Left end plate of a robot's two-roller brush deck. Datum: floor at the deck's middle; u rearward, z up, in mm.

- Front roller: bearing housing at u −60, z 50, with a Ø34 pilot and three M5 on Ø50.
- Rear roller, Ø100, at u 60, z 50: it is drawn out endways here. Its bearing plate sits on Ø6 dowels at 9, 98 and 101, 100, with an M5 knob at 55, 112.
- Motor, 2.8 kg, at u 0, z 151: Ø25 spigot, four M5 at 40 × 40. It shifts 4 mm each way along the line to the front roller's centre. Belt pull: 280 N.
- Debris drawer: slides out behind u 114, up to z 56.
- Door switch: M4 at u −93 and −63, z 96; its lead passes at u −78, z 131.
- Spray pipe: ends at u −125, z 84, and is flushed from outside through an M8 plug.
- Cross panels are welded on between u −138 and 172.

Always wet; 200 a year.

Everything here is a hole or an edge in one plane, so the part is a flat laser-cut plate. It stands in dirty water, which calls for stainless 304. At 5 mm it takes the M4, M5 and M8 threads directly.

The plate measures 314 × 172 mm, from z 18 to 190. It runs back to u 174 to close the ends of the cross panels, and narrows upward to the motor.

The rear roller leaves through an arch 104 mm wide that reaches up to z 102, 2 mm clear of the bristles. About 10 mm of metal or more remains between the arch and the dowel holes, which are reamed. Behind it, a notch up to z 58 lets the drawer out.

The motor's spigot and screws sit in slots at 59°, the direction of the belt, so shifting the motor sets the belt's tension. The front housing locates in a 34.2 mm hole, with three 5.5 mm holes round it. A 10 mm hole passes the switch's lead.

CAD program (CadQuery, mm):

```python
"""Left deck side."""

import math
import cadquery as cq

SIDES = (-1, 1)

LEAD_WAY_D = 10
DECK_X, DECK_Y, DECK_T = -283, 248, 5
ROLLER_U = 60
ROLLER_R = 50
MOTOR_Z = 151
BELT_TAKE_UP, BELT_ANGLE = 4, math.degrees(math.atan2(MOTOR_Z - ROLLER_R, ROLLER_U))
DECK_BOTTOM = 18
DECK_SIDE, DECK_TAIL = [(140, DECK_BOTTOM), (140, 100), (92, 152), (36, 190)], [(174, DECK_BOTTOM), (174, 116)]
HOPPER_TOP = 56
SPRAY_AT = (-408, 84)
HOUSING_PCD = 50
MOTOR_PITCH = 40
HOUSING_PILOT = (34, 4)
IDLER_DOWELS, IDLER_KNOB, DOWEL = [(9, 98), (101, 100)], (55, 112), (6, 12)
DOOR_SWITCH_AT = (-78, 96)
DOOR_SWITCH_PITCH = 30
DOOR_WAY_Z = 131


def housing_holes(u):
    angles = [math.radians(90 + 120 * k) for k in range(3)]
    return [(u + HOUSING_PCD / 2 * math.cos(a), ROLLER_R + HOUSING_PCD / 2 * math.sin(a)) for a in angles]


side = -1

front = [(-u, z) for u, z in DECK_SIDE[::-1]]
motor_holes = [(u * MOTOR_PITCH / 2, MOTOR_Z + v * MOTOR_PITCH / 2) for u in SIDES for v in SIDES]
door_switch_holes = [(DOOR_SWITCH_AT[0] + u * DOOR_SWITCH_PITCH / 2, DOOR_SWITCH_AT[1]) for u in SIDES]

plate = (
    cq.Workplane("XZ", origin=(0, -DECK_Y, 0))
    .polyline([(-side * u, z) for u, z in (*DECK_TAIL, *DECK_SIDE[2:], *front)])
    .close()
    .extrude(DECK_T)
    .edges("|Y")
    .fillet(8)
    # the hopper slides out here
    .pushPoints([(ROLLER_U + 40, 0)])
    .rect(80, HOPPER_TOP + 2, centered=False)
    .cutBlind(DECK_T)
    .pushPoints([(ROLLER_U, 0)])
    .slot2D(4 * ROLLER_R + 4, 2 * ROLLER_R + 4, 90)
    .cutBlind(DECK_T)
    .pushPoints([(-ROLLER_U, ROLLER_R)])
    .circle((HOUSING_PILOT[0] + 0.2) / 2)
    .cutBlind(DECK_T)
)

for points, width in (([(0, MOTOR_Z)], 25.5), (motor_holes, 5.5)):
    plate = plate.pushPoints(points).slot2D(2 * BELT_TAKE_UP + width, width, BELT_ANGLE).cutBlind(DECK_T)

for points, d in (
    (door_switch_holes, 4),
    ([(DOOR_SWITCH_AT[0], DOOR_WAY_Z)], LEAD_WAY_D),
    (housing_holes(-ROLLER_U), 5.5),
    (IDLER_DOWELS, DOWEL[0]),
    ([IDLER_KNOB], 5),
    ([(side * (DECK_X - SPRAY_AT[0]), SPRAY_AT[1])], 8),  # the spray pipe is flushed through this hole
):
    plate = plate.pushPoints(points).circle(d / 2).cutBlind(DECK_T)

result = plate
```
